Design the piece that ties a cross brace to a drone's landing leg. Two identical pieces make one joint, and there are four joints, so 2,400 pieces a year.

The leg is a straight round tube of 28 mm that must not be drilled. The brace is a 15 mm square tube with a 4.5 mm cross hole, 9 mm from its end. That hole's axis lies 29 mm from the leg's axis and square to it. The brace meets the leg 15° off square.

A 2 g landing puts 350 N on a foot that stands 130 mm outside the leg's top. The brace acts 260 mm below that top, so it sees at most 350 × 130 / 260 = 175 N, pulling or pushing. Mud, spray and stones are normal.

At 2,400 a year, one mould for one shape is the cheapest way to a saddle, an ear and screw lugs in a single piece. Glass-filled nylon (PA6-GF30) doesn't corrode.

The half shell has a 3 mm wall and grips nearly 54 mm of leg. It stops 0.5 mm short of the middle plane, so the screws close on the tube and not on each other. Its ear lies 7.5 mm off that plane, and two ears take the 15 mm brace between them. An M4 screw passes both; each ear bears 88 N on 4 × 3 mm, about 7 MPa. The brace can turn on that screw to find its 15°.

Behind the leg, one lug has a boss with a 2.7 mm pilot and the other a 3.9 mm clear hole. Turned over, the same piece therefore meets itself, and two tapping screws join the pair. The end faces and the boss have 1.5° of draft.

CAD program (CadQuery, mm):

```python
"""Brace clamp."""

import cadquery as cq

LEG_D = 28
BRACE_SIDE = 15
CLAMP_L, CLAMP_WALL, CLAMP_GAP, CLAMP_EAR, CLAMP_LUG, CLAMP_BOSS = 54, 3, 0.5, 29, (-22, 12), (8.5, 9.5, 2.7)
CLEAR = {3: 3.4, 4: 4.5, 5: 5.5}


def make_brace_clamp():
    """Half of the tee clamp: two screws draw the halves onto the leg, and their ears take the brace."""
    r, ear, (x, y), (boss_d, boss_h, pilot) = LEG_D / 2 + CLAMP_WALL, BRACE_SIDE / 2, CLAMP_LUG, CLAMP_BOSS
    base = cq.Workplane("XY", origin=(0, 0, CLAMP_GAP))

    block = base.box(r + 0.3, 22, ear - CLAMP_GAP, centered=(False, True, False))
    plate = (
        cq.Workplane("XY", origin=(0, 0, ear))
        .moveTo(0, -11)
        .lineTo(CLAMP_EAR, -11)
        .threePointArc((CLAMP_EAR + 11, 0), (CLAMP_EAR, 11))
        .lineTo(0, 11)
        .close()
        .extrude(CLAMP_WALL)
    )
    lugs = base.pushPoints([(x / 2, y), (x / 2, -y)]).slot2D(-x + 11, 11).extrude(CLAMP_WALL)
    boss = base.center(x, y).circle(boss_d / 2).extrude(boss_h, taper=1.5)
    leg = cq.Workplane("XZ").circle(LEG_D / 2).extrude(CLAMP_L / 2, both=True)
    envelope = base.rect(4 * CLAMP_EAR, CLAMP_L - 0.2).extrude(r, taper=1.5)
    pilot_hole = cq.Solid.makeCone(pilot / 2 + 0.1, pilot / 2 - 0.1, boss_h + 1, pnt=cq.Vector(x, y, 0))
    screw_holes = (
        cq.Workplane("XY")
        .pushPoints([(CLAMP_EAR, 0)])
        .circle(CLEAR[4] / 2)
        .extrude(r + 1)
        .pushPoints([(x, -y)])
        .circle(3.9 / 2)
        .extrude(r + 1)
    )

    return (
        cq.Workplane("XZ")
        .circle(r)
        .extrude(CLAMP_L / 2, both=True)
        .union(block)
        .union(plate)
        .union(lugs)
        .union(boss)
        .cut(leg)
        .intersect(envelope)
        .cut(cq.Workplane(obj=pilot_hole))
        .cut(screw_holes)
    )


result = make_brace_clamp()
```
